- Job: lid of a small air-pump unit. It shows one lit digit and three touch keys, and carries the circuit board.
- Datum: middle of the unit at table level, z up.
- Tub below: rim 107 x 61 mm, corners R18.5, wall 2, top at z = 42.5; the walls lean in 2.5° toward the floor. Its pillars at (±41.5, ±22) have sockets 4.9 across with their floor at z = 29; 2.2 x 9.5 screws come up from z = 27.
- Board: top face at z = 37, 1.6 thick, held by 2.2 x 6.5 screws from below at x = -13 and 26, y = ±22.8. Its LEDs light seven bars, 3 mm wide.
- Front sheet: 102 x 56 x 1 mm, corners R16, to lie flush.
- Lenses under the sheet: digit 31 x 41 x 1.2; keys 11 across, 1.2 thick, at x = 37, y = 0 and ±13.7. Their raised faces show through openings in it.
- An 8 mm round air rail along y at x = -44, z = 27.5 must be kept from lifting. It runs from y = -7.5 to 15.5; a hose port 9 across leaves it at y = 0, and 5 mm tubes at y = 6 and 12.5.
- Yearly need: 30,000.

The front sheet has to hide the edges of the lenses, so the deck is built in steps. The sheet lies in a recess 1 mm deep with 0.25 mm of play, and the lenses in pockets 1.2 mm deeper. The deck is 2 mm thick, at z = 43 to 45.

Under each bar hangs a light well with 1.1 mm walls. It ends 2.4 mm above the board, so that one LED lights mainly its own bar.

Four long posts reach down to the tub's sockets at z = 29 and four short ones to the board at z = 37, all with 1.85 mm pilots for thread-forming screws. A lip 1.2 mm thick drops 1.5 mm inside the tub's wall, with 0.15 mm of play at the rim and 0.08 mm at its foot, and lines up the rims. Two fingers with hollowed ends bear on top of the air rail and hold it down.

It is moulded in ABS, with the light wells cored from the show side.

The model, in CadQuery:

```python
"""Top frame."""

import cadquery as cq

DRAFT = 1
PILOT_D = 1.85
SCREW_LONG = 9.5
BOSS_D = 4.8
RAIL_D = 8
FILM_PLAY = 0.25
UNIT_L, UNIT_W, UNIT_H, UNIT_R = 108, 62, 46, 19
WALL = 2
RIM_Z = 42.5
RIM_W = 3
RIM_PROUD = 0.5
PANEL_T = 1
DECK_TOP = UNIT_H - PANEL_T
DECK_Z = DECK_TOP - WALL
CASE_SCREWS = [(x, y) for x in (-41.5, 41.5) for y in (-22, 22)]
PILLAR_TOP = 30
KEY_X, KEY_PITCH, KEY_D, KEY_FLANGE_D, LENS_T = 37, 13.7, 9, 11, 1.2
KEYS = [(KEY_X, k * KEY_PITCH) for k in (1, 0, -1)]
DIGIT_W, DIGIT_H, BAR_W = 24, 34, 3
BARS = {"a": (0, DIGIT_H / 2, 18, 0), "b": (DIGIT_W / 2, DIGIT_H / 4, 11, 90), "c": (DIGIT_W / 2, -DIGIT_H / 4, 11, 90), "d": (0, -DIGIT_H / 2, 18, 0),
        "e": (-DIGIT_W / 2, -DIGIT_H / 4, 11, 90), "f": (-DIGIT_W / 2, DIGIT_H / 4, 11, 90), "g": (0, 0, 18, 0)}  # x, y, length, turn
LENS_L, LENS_W, WELL_H = 31, 41, 3.6
BOARD_Z, BOARD_T = 35.4, 1.6  # underside and thickness of the board
BOARD_TOP = BOARD_Z + BOARD_T
BOARD_SCREWS = [(x, y) for x in (-13, 26) for y in (-22.8, 22.8)]
AIR_X = -44
AIR_Z = 27.5


def level(z):
    return cq.Workplane("XY", origin=(0, 0, z))


def posts(places, d, start, end, taper=DRAFT):
    """Round bosses or holes along z, d across at start, which narrow toward end."""
    return level(start).pushPoints(places).circle(d / 2).extrude(end - start, taper=taper)


def unit_plan(inset, z):
    plan = (
        cq.Sketch()
        .rect(UNIT_L - 2 * inset, UNIT_W - 2 * inset)
        .vertices()
        .fillet(UNIT_R - inset)
    )
    return level(z).placeSketch(plan)


def bar_sketch(z, grow=0.0):
    bars = level(z)
    for x, y, length, turn in BARS.values():
        bars = bars.moveTo(x, y).slot2D(length + 2 * grow, BAR_W + 2 * grow, turn)
    return bars


top = unit_plan(0, RIM_Z).extrude(UNIT_H - RIM_Z, taper=DRAFT)
top = top.faces(">Z").edges().fillet(1.5)
lip = RIM_PROUD + WALL + 0.15
top = (
    top.union(unit_plan(lip, RIM_Z).extrude(-1.5))
    .cut(unit_plan(lip + 1.2, DECK_Z).extrude(-3))
    .cut(unit_plan(RIM_W - FILM_PLAY, UNIT_H).extrude(-PANEL_T))
    .union(bar_sketch(DECK_Z, 1.1).extrude(-WELL_H, taper=DRAFT))  # a light well under each bar
    .cut(bar_sketch(DECK_TOP).extrude(-6, taper=DRAFT))
    .cut(level(DECK_TOP).box(LENS_L + 0.2, LENS_W + 0.2, 2 * LENS_T))
    .cut(posts(KEYS, KEY_FLANGE_D + 0.2, DECK_TOP, DECK_TOP - LENS_T, 0))
    .cut(posts(KEYS, KEY_D, DECK_TOP, DECK_Z, 0))
)
for places, z in ((CASE_SCREWS, PILLAR_TOP - 1), (BOARD_SCREWS, BOARD_TOP)):
    top = top.union(posts(places, BOSS_D + 0.2, DECK_Z, z, 0.5))
    top = top.cut(posts(places, PILOT_D, z, min(z + SCREW_LONG, DECK_Z + 0.4), 0.5))

fingers = (  # they bear on the air rail
    level(DECK_Z)
    .pushPoints([(AIR_X + 1.5, y) for y in (-5.8, 9)])
    .rect(8, 1.4)
    .extrude(-(DECK_Z - AIR_Z - 2), taper=0.5)
)
air_rail = cq.Workplane("XZ", origin=(AIR_X, 0, AIR_Z)).circle(RAIL_D / 2).extrude(15, both=True)
top = top.union(fingers).cut(air_rail)

result = top
```
